An electric gripper needs a top that closes its body and locks onto a spigot on the robot.

Datum: the top face, which meets the robot's Ø63 shoulder. Depths run down; angles start at the body's long axis.

1. Spigot: Ø31.9 × 9 mm, with four Ø5 conical dimples 4.7 mm down, at 15°, 105°, 195° and 285°. The joint is tightened from the side and must pull up to the shoulder.
2. A 6 mm pin projects 6 mm from the shoulder, at 90°, radius 25.
3. Body: 62 × 32 mm. Four M3 × 75 screws at ±19, ±12 enter from above and run through 62 mm of body into 8 mm of thread. Heads stay below the top face.
4. A circuit board hangs beneath on two M3 studs, 6 mm long, at ±22 on the long axis.
5. Twist: up to 14 N m.
6. Its weight counts in a 3 kg payload.
7. One per robot, 3,000 a year.

The shape is a ring, so it is parted off hollow 6061-T6 bar, then drilled, reamed and tapped. Aluminium saves payload, and anodising protects it.

The Ø32 bore slips over the spigot, and Ø63 matches the shoulder. Four M4 threads run in from the side, 5 mm down. The dimples lie at 4.7 mm, so cone-point screws push on their lower flanks and pull the ring up.

At 11 mm thick, head recesses 5 mm deep leave 6 mm under the M3 heads. The screws then reach 75 − 6 − 62 = 7 mm into their threads.

The side screws pass between the other holes: about 2.2 mm of metal remains to the stud threads, 1.7 to the head recesses and 1.5 to the pin hole. That hole is reamed 6.5 mm deep, so the pin does not bottom before the faces meet.

The part in CadQuery (millimetres):

```python
"""Coupling."""

import cadquery as cq

CLEARANCE = {2: 2.4, 2.5: 2.9, 3: 3.4, 4: 4.5, 6: 6.6}
CAP_HEAD = {2: 3.8, 2.5: 4.5, 3: 5.5, 4: 7, 6: 10}  # ISO 4762
LEAD_IN = 0.5
REAM_STOCK = 0.2
SMALL_R = 31.5  # housing
ISO_PCD = 50
ISO_PIN_D = 6
COUPLING_T = 11
SPIGOT_D = 32
DOWEL_OUT = 6
SET_SCREW_Z = 5
SET_SCREW_ANGLE = 15
COUPLING_SCREW_SEAT = 5
BODY_SCREWS = (38, 24)
GRIPPER_POSTS = 44

part = (
    cq.Workplane("XY")
    .circle(SMALL_R)
    .extrude(-COUPLING_T)
    .edges("%CIRCLE")
    .chamfer(LEAD_IN)
    .faces(">Z")
    .workplane(origin=(0, 0, 0))
    .hole(SPIGOT_D)
    .faces(">Z")
    .edges(cq.selectors.RadiusNthSelector(0))
    .chamfer(LEAD_IN)
)

part = (
    part.faces(">Z")
    .workplane(origin=(0, 0, 0))
    .rarray(*BODY_SCREWS, 2, 2)
    .cboreHole(CLEARANCE[3], CAP_HEAD[3] + 0.5, COUPLING_SCREW_SEAT)
    .polarArray(GRIPPER_POSTS / 2, 0, 360, 2)
    .hole(3)  # M3
    .pushPoints([(0, ISO_PCD / 2)])
    .cboreHole(ISO_PIN_D - REAM_STOCK, ISO_PIN_D, DOWEL_OUT + 0.5, DOWEL_OUT + 1.5)
)

set_screw = (
    cq.Workplane("YZ", origin=(SPIGOT_D / 2 - 1, 0, -SET_SCREW_Z))
    .circle(4 / 2)  # M4
    .extrude(SMALL_R - SPIGOT_D / 2 + 1)
)
for k in range(4):
    part = part.cut(set_screw.rotate((0, 0, 0), (0, 0, 1), SET_SCREW_ANGLE + 90 * k))

result = part
```
